A flat lead leaves the end wall of a model aircraft's servo. It must not chafe or kink there, and a tug should not reach its solder joints. Datum: the middle of the lead, in the wall's outer face.

- Lead: three cores of Ø1.2 side by side, 3.6 mm wide.
- Wall: 0.8 mm thick, with an open-topped notch 2.4 mm high, centred on the lead. The notch is 5.2 mm wide at its floor and widens by 3° a side.
- A flat metal edge closes the notch from above when the case is screwed together.
- Inside, there is 6.5 mm between two screw bosses, 2 mm of height above the datum and 2.2 mm below it.
- No fasteners or glue.
- Vibration and sunlight.
- One for each servo, 20,000 a year.

Closing the case can do the gripping, if the part is soft and slightly too big. It is moulded in EPDM, which stands sun and weather, round a blade that leaves the slot for the lead.

The neck in the notch is 2.6 mm high, 0.1 mm over at top and bottom, and the slot is 3.5 × 1.1 mm for a 3.6 × 1.2 mm lead. When the case closes, the rubber above and below the lead goes from 1.5 to 1.2 mm. That squeeze of a fifth holds the lead.

Inside, a flange of 6.4 × 3.4 × 0.8 mm passes between the screw bosses and keeps the grommet from being pulled out. Outside, the body covers the notch at 6.8 × 4 mm and tapers over 6 mm to 5.8 × 2.8 mm, so it bends more easily toward its tip and spreads the lead's bend. The mould parts along the lead and leaves a small bead on each side.

The model, in CadQuery:

```python
"""Grommet. Its origin is the middle of the lead in the case's end face."""

import math
import cadquery as cq

SHELL_Z0 = 6.1
WALL = 0.8
EDGE_R = 0.25
NECK_W, NECK_Z, NECK_DRAFT = 5.2, 3.7, 3  # notch for the grommet
END_PLAY = 0.05
CORE_D = 1.2
LEAD_Z = (NECK_Z + SHELL_Z0) / 2
GROMMET_L, GROMMET_ROOT, GROMMET_TIP, GROMMET_Z, GROMMET_R = 6, (6.8, 4), (5.8, 2.8), 5, 0.4
SEAM_W, SEAM_H = 0.3, 0.1  # the bead that the mould's parting leaves
FLANGE_W, FLANGE_H, FLANGE_T = 6.4, 3.4, 0.8
SQUEEZE = 0.1  # of the neck, above and below, and of the slot: a fifth of the rubber, which grips the lead
LEAD_SLOT = (3 * CORE_D - SQUEEZE, CORE_D - SQUEEZE)


def neck_outline(squeeze=0):
    """The grommet's neck and its notch, about the middle of the lead."""
    high = (SHELL_Z0 - NECK_Z) / 2 + squeeze
    top = NECK_W / 2 + 2 * high * math.tan(math.radians(NECK_DRAFT))
    return (
        cq.Workplane("XZ")
        .polyline([(-NECK_W / 2, -high), (NECK_W / 2, -high), (top, high), (-top, high)])
        .close()
    )


root = cq.Sketch().rect(*GROMMET_ROOT).vertices().fillet(GROMMET_R).reset()
tip = cq.Sketch().rect(*GROMMET_TIP).vertices().fillet(GROMMET_R).reset()
body = (
    cq.Workplane("XZ", origin=(0, 0, GROMMET_Z - LEAD_Z))
    .placeSketch(root, tip.moved(cq.Location(cq.Vector(0, 0, -GROMMET_L))))
    .loft()
    .faces(">Y")
    .edges()
    .fillet(EDGE_R)
)
seam = (
    cq.Workplane("XZ")
    .slot2D(GROMMET_ROOT[0] + 2 * SEAM_H, SEAM_W)
    .workplane(offset=-(GROMMET_L - EDGE_R))
    .slot2D(GROMMET_TIP[0] + 2 * SEAM_H, SEAM_W)
    .loft()
)
neck = neck_outline(SQUEEZE).extrude(WALL + END_PLAY)
flange = (
    cq.Workplane("XZ")
    .workplane(offset=WALL + END_PLAY)
    .rect(FLANGE_W, FLANGE_H)
    .extrude(FLANGE_T)
    .edges("|Y")
    .fillet(GROMMET_R)
)
lead_slot = cq.Workplane("XZ").slot2D(*LEAD_SLOT).extrude(GROMMET_L + 1, both=True)

result = body.union(seam).union(neck).union(flange).cut(lead_slot)
```
